The upper face of a combat robot's plough turns opponents aside and guards the tracks behind it. One is needed a year.

Distances are from the hinge axis, 127 mm above the floor. The underside of the ridge starts 26 mm ahead and 270 mm above it and runs down forward at 47°. Four ribs, 146 and 350 mm to each side, support two flanks that fall away from the ridge, where the sheet is bent 33° from flat. Between the inner ribs an 8 mm post, welded under the ridge 213 mm above the axis, props it. The inner ribs end 163 mm above the axis and the outer ones 53 mm. A lower sheet laps over the face from 7 mm below the axis, and the face must reach behind it. The tracks' outer sides are 368 mm from the middle, to be covered within 5 mm. An M6 eye bolt sits on the right flank, 64 mm down the ridge and 92 mm out. A 77 kg opponent lands with 2.3 kN anywhere. Weight is tight.

Opponents hit and scrape this face, and every millimetre of thickness costs about 1.45 kg. So I use thin, hard sheet: 2.28 mm wear steel, about 3.3 kg in all.

One sheet with one fold makes both flanks, and leaves no weld along the ridge where the blows land. The inside radius is 7 mm, three times the thickness, because steel this hard cracks in a tight bend.

The wings reach about 367 mm from the middle. Their upper edges fall from the peak to the tops of the outer ribs, which saves about 1.3 kg against full-height wings. The lower edge is level along both flanks, 15 mm below the axis, so the lower sheet overlaps it evenly.

A laser cuts the outline and the 6.6 mm hole for the eye bolt. Outer corners are rounded to 8 mm.

The part in FreeCAD (millimetres):

```python
"""Blade. The origin lies on the fold's axis at its upper end, 21 mm ahead of the hinge axis and 265 mm above it; x runs to the right, y down the ridge and z out of the face.
APEX_Z and BLADE_FOOT are heights above the floor, and APEX_Y counts forward from 436 mm behind the hinge axis."""

import FreeCAD as App
import Part
from FreeCAD import Vector

CLEAR = {3: 3.4, 4: 4.5, 5: 5.5, 6: 6.6, 8: 9, 10: 10.5}
APEX_Y, APEX_Z, RIDGE_SLOPE, BLADE_FOLD, BLADE_T, BLADE_BEND_R = 457, 392, 47, 33, 2.28, 7
BLADE_HALF, WING_DROP, BLADE_FOOT, BLADE_R = 380, 196, 112, 8
EYE_AT = (92, 64)


def facets(fold):
    """The undersides of a folded sheet, left and right."""
    return [App.Placement(Vector(0, 0, 0), App.Rotation(Vector(0, 1, 0), side * fold / 2))
            * App.Placement(Vector(0, 0, BLADE_BEND_R), App.Rotation()) for side in (-1, 1)]


def sweep_of(plane):
    """How far a level line runs up the ridge within a facet, for each millimetre outward."""
    return plane.Rotation.multVec(Vector(1, 0, 0)).z / plane.Rotation.multVec(Vector(0, 1, 0)).z


BLADE = App.Placement(Vector(0, APEX_Y, APEX_Z), App.Rotation(Vector(1, 0, 0), -RIDGE_SLOPE))
FACETS = facets(BLADE_FOLD)
BLADE_UNDER = BLADE * FACETS[1]
BLADE_L = (BLADE_FOOT - BLADE_UNDER.Base.z) / BLADE_UNDER.Rotation.multVec(Vector(0, 1, 0)).z


def facet_sheet(side, half, top, length, sweep, holes, hole_d):
    """One facet, from the edge of the fold outward: its outer edge begins so far down the ridge, and its lower edge is level."""
    points = [Vector(0, 0, 0), Vector(side * half, top, 0),
              Vector(side * half, length - half * sweep, 0), Vector(0, length, 0)][::side]
    sheet = Part.Face(Part.makePolygon(points + points[:1])).extrude(Vector(0, 0, BLADE_T))
    corners = [e for e in sheet.Edges
               if abs(e.CenterOfMass.x - side * half) < 0.01 and abs(e.CenterOfMass.z - BLADE_T / 2) < 0.01]
    sheet = sheet.makeFillet(BLADE_R, corners)
    for x, y in holes:
        sheet = sheet.cut(Part.makeCylinder(hole_d / 2, BLADE_T + 2, Vector(x, y, -1)))
    return sheet


def blade_facet(side):
    return facet_sheet(side, BLADE_HALF, WING_DROP, BLADE_L, sweep_of(BLADE_UNDER), [EYE_AT] if side > 0 else [], CLEAR[6])


section = Part.Face(Part.makePolygon([
    Vector(0, 0, 0), Vector(0, BLADE_L, 0), Vector(0, BLADE_L, BLADE_T), Vector(0, 0, BLADE_T), Vector(0, 0, 0)]))
section = section.transformed(FACETS[0].toMatrix())
sheet = section.revolve(Vector(0, 0, 0), Vector(0, 1, 0), BLADE_FOLD)
for side, under in zip((-1, 1), FACETS):
    sheet = sheet.fuse(blade_facet(side).transformed(under.toMatrix()))

result = sheet.removeSplitter()
Part.show(result)
```
